The robot's tool flange is turned by a gear with the torch cable running through it. Please design that gear. Datum is the rear face of the flange's bearing; "behind" is away from the tool.

The pinion has 17 teeth of module 0.8, lies 44.8 mm off the axis and spans 5 to 14 mm behind. The bearing's inner ring has a 70 mm bore and must be clamped from behind; its outer ring begins at 84.7 mm diameter. The tool flange ends 0.2 mm ahead of the datum, with a 54 mm bore 2.3 mm deep and eight M3 threads on a 62 mm circle. A lip seal for a 55 mm shaft sits 16 to 21 mm behind. The room is 88 mm across and ends 16 mm behind.

Peak torque is 16 N m, speed 105 rpm, in grease. Backlash is 0.015 mm. The 45 mm cable needs 48 mm clear. 1,500 a year.

Pinion and centre distance fix the tooth count: 2 × 44.8/0.8 − 17 = 95, so the gear is 77.6 mm across its tips. At peak the teeth carry 16 N m / 38 mm = 421 N on a face 8 mm wide, about 150 MPa at the root. Fine teeth with little backlash must not wear, so the gear is 42CrMo4, turned from tube, hobbed, and induction hardened on the teeth. Hardening can distort them by as much as the backlash, so they are then lapped with the pinion.

One piece does four jobs along its 24 mm. In front, a 54.04 mm spigot is pressed into the flange's 54 mm bore, so the gear can't shift. A 73.4 mm shoulder bears on the bearing's inner ring only. Because the flange stops 0.2 mm short, the eight M3 screws clamp that ring. Their heads are sunk 4 mm into the rear face. Behind the teeth a ground 55 mm collar runs in the seal. The bore is 50 mm for the cable.

The model, in build123d:

```python
"""Ring gear. z points to the tool, and the datum, the rear face of the flange's bearing, lies at z = 66."""

import math
from typing import NamedTuple
from build123d import *

DRAFT = 1.1
TIGHT = 0.01
METRIC = {3: (0.5, 5.5, 2.5, 3.4), 4: (0.7, 7, 3, 4.5), 5: (0.8, 8.5, 4, 5.5), 6: (1, 10, 5, 6.6), 8: (1.25, 13, 6, 9), 10: (1.5, 16, 8, 11)}
DRILL_POINT = 140


def sign(way):
    return -1 if way[0] == "-" else 1


def point(axis, level, spot=(0, 0)):
    u, v = spot
    return Vector({"X": (level, u, v), "Y": (u, level, v), "Z": (u, v, level)}[axis[-1]])


def heading(way):
    return point(way, sign(way))


def facing(way, level, spot=(0, 0), toward=(1, 0)):
    """A place whose z points along way."""
    return Location(Plane(point(way, level, spot), x_dir=point(way, 0, toward), z_dir=heading(way)))


def polar(r, angle, at=(0, 0)):
    return at[0] + r * math.cos(math.radians(angle)), at[1] + r * math.sin(math.radians(angle))


def bolt_circle(pcd, n, start=0.0, at=(0, 0)):
    return [polar(pcd / 2, start + 360 * k / n, at) for k in range(n)]


def outline(rim, grow=0.0):
    """A face through corners (u, v) or (u, v, radius), listed anticlockwise; grow offsets it."""
    pts, ends = [Vector(*c[:2]) for c in rim], []
    for k, c in enumerate(rim):
        a, b = (pts[k] - pts[k - 1]).normalized(), (pts[(k + 1) % len(pts)] - pts[k]).normalized()
        turn = math.atan2(a.cross(b).Z, a.dot(b))
        out = Vector(a.Y + b.Y, -a.X - b.X).normalized()
        p = pts[k] + out * (grow / math.cos(turn / 2))
        r = max(c[2] + math.copysign(1, turn) * grow, 1) if len(c) > 2 and c[2] else 0
        run = r * abs(math.tan(turn / 2))
        ends.append((p - a * run, p - out * math.copysign(r / math.cos(turn / 2) - r, turn), p + b * run))
    edges = []
    for k, (start, middle, end) in enumerate(ends):
        if (end - start).length > 1e-6:
            edges.append(Edge.make_three_point_arc(start, middle, end))
        if (ends[(k + 1) % len(ends)][0] - end).length > 1e-6:
            edges.append(Edge.make_line(end, ends[(k + 1) % len(ends)][0]))
    return Face(Wire(edges))


def flare(length, draft=DRAFT):
    return abs(length) * math.tan(math.radians(draft))


def turned(axis, profile, spots=((0, 0),), mode=Mode.ADD):
    """Revolves (diameter, level) or (diameter, level, corner radius) about an axis through each spot."""
    rim = [(p[0] / 2, *p[1:]) for p in profile]
    if sum(a[0] * b[1] - a[1] * b[0] for a, b in zip(rim, rim[1:] + rim[:1])) < 0:
        rim.reverse()
    with BuildPart() as lump:
        revolve(Plane.XZ * outline(rim), Axis.Z)
    add([lump.part.moved(facing("+" + axis[-1], 0, spot, polar(1, 17))) for spot in spots], mode=mode)


def rod(axis, d, a, b, spots=((0, 0),), mode=Mode.ADD, draft=0.0):
    turned(axis, [(0, a), (d, a), (d - 2 * flare(b - a, draft), b), (0, b)], spots, mode)


class Holes(NamedTuple):
    """Holes that start at level: "drill", "ream", "tap" (depth of thread), "sink" (flat floor) or "notch" (flat floor, open to one side)."""
    way: str
    level: float
    spots: list
    d: float
    depth: float
    kind: str = "drill"
    fine: float = 0

    @property
    def pitch(self):
        return self.fine or METRIC[self.d][0]

    @property
    def pilot(self):
        """Diameter and full depth of the drill."""
        if self.kind == "tap":
            return round(self.d - self.pitch + 0.001, 1), self.depth + 2 * self.pitch
        return (round(self.d) - 0.2, self.depth + 1) if self.kind == "ream" else (self.d, self.depth)

    @property
    def profile(self):
        d, depth = self.pilot
        tip = 0 if self.kind in ("sink", "notch") or d > 25 else d / 2 / math.tan(math.radians(DRILL_POINT / 2))
        steps = dict.fromkeys([(0, 0), (self.d, 0), (self.d, self.depth), (d, self.depth), (d, depth), (0, depth + tip)])
        return [(across, self.level - sign(self.way) * down) for across, down in steps]

    def cut(self):
        turned(self.way, self.profile, self.spots, Mode.SUBTRACT)

    def threads(self):
        return [{"male": False, "d": self.d, "pitch": self.pitch, "from": tuple(point(self.way, self.level, s)), "to": tuple(point(self.way, self.level - sign(self.way) * self.depth, s))} for s in self.spots]


class Screws(NamedTuple):
    """A set of socket screws, heads toward way. level: the face of the tapped piece; grip: from there to the heads, or to their washers."""
    way: str
    level: float
    spots: list
    m: int
    length: float
    grip: float
    washer: float = 0

    @property
    def head(self):
        return self.level + sign(self.way) * self.grip

    @property
    def back(self):
        return ("+" if sign(self.way) < 0 else "-") + self.way[-1]

    def tapped(self):
        return Holes(self.way, self.level, self.spots, self.m, self.length - self.grip - self.washer + 2 * METRIC[self.m][0], "tap")

    def tapped_through(self, wall, behind=False):
        return Holes(self.back if behind else self.way, self.level - sign(self.way) * wall * behind, self.spots, self.m, wall + 2.5 * METRIC[self.m][0], "tap")

    def cleared(self, behind=False):
        return Holes(self.back if behind else self.way, self.level if behind else self.head, self.spots, METRIC[self.m][3], self.grip + 0.5)

    def sunk(self, d, depth):
        return Holes(self.way, self.head + sign(self.way) * depth, self.spots, d, depth, "sink")

    def places(self):
        return [facing(self.way, self.head + sign(self.way) * self.washer, spot) for spot in self.spots]


def machine(*features):
    for feature in features:
        feature.cut()


MODULE = 0.8
GEAR_TEETH = 95
BACKLASH = 0.015
J6_BEARING_Z = 66
GEAR_Z, GEAR_D, GEAR_SPIGOT = (52, 60), MODULE * (GEAR_TEETH + 2), 54 + 4 * TIGHT
GEAR_SCREWS = Screws("-Z", J6_BEARING_Z + 0.2, bolt_circle(62, 8, 22.5), 3, 16, 10.2)
RING_GEAR = [(50, 44), (54, 44), (55, 44.5), (55, GEAR_Z[0]), (GEAR_D, GEAR_Z[0]), (GEAR_D, GEAR_Z[1]), (73.4, GEAR_Z[1]), (73.4, J6_BEARING_Z), (GEAR_SPIGOT, J6_BEARING_Z), (GEAR_SPIGOT, 67.7), (53.4, 68), (50, 68)]
GEAR_CUTS = [GEAR_SCREWS.sunk(6, 4), GEAR_SCREWS.cleared()]
TOOL_BORE = 50


def spur(teeth):
    """Involute outline with a tooth on +x."""
    pitch, edges = MODULE * teeth / 2, []
    base, root, tip = pitch * math.cos(math.radians(20)), pitch - 1.25 * MODULE, pitch + MODULE
    involute = lambda r: math.tan(a := math.acos(min(base / r, 1))) - a
    half = lambda r: math.degrees((math.pi * MODULE - BACKLASH) / (4 * pitch) + involute(pitch) - involute(r))
    radii = (max(base, root), (max(base, root) + tip) / 2, tip)
    for k in range(teeth):
        mid = 360 * k / teeth
        up, down = [polar(r, mid - half(r)) for r in radii], [polar(r, mid + half(r)) for r in radii[::-1]]
        edges += [Edge.make_three_point_arc(*up), Edge.make_three_point_arc(up[-1], polar(tip, mid), down[0]), Edge.make_three_point_arc(*down)]
        gap = [down[-1], polar(root, mid + half(root)), polar(root, mid + 360 / teeth - half(root)), polar(radii[0], mid + 360 / teeth - half(root))]
        edges += [Edge.make_line(a, b) for a, b in zip(gap, gap[1:]) if math.dist(a, b) > 1e-6]
    return Face(Wire(edges))


def cut_teeth(teeth, z0, z1):
    rod("Z", MODULE * (teeth + 3), z0, z1, mode=Mode.SUBTRACT)
    extrude(Plane.XY.offset(z0) * spur(teeth), z1 - z0, dir=(0, 0, 1))


with BuildPart() as gear:
    turned("Z", RING_GEAR)
    cut_teeth(GEAR_TEETH, *GEAR_Z)
    rod("Z", TOOL_BORE, *GEAR_Z, mode=Mode.SUBTRACT)
    machine(*GEAR_CUTS)

result = gear.part
```
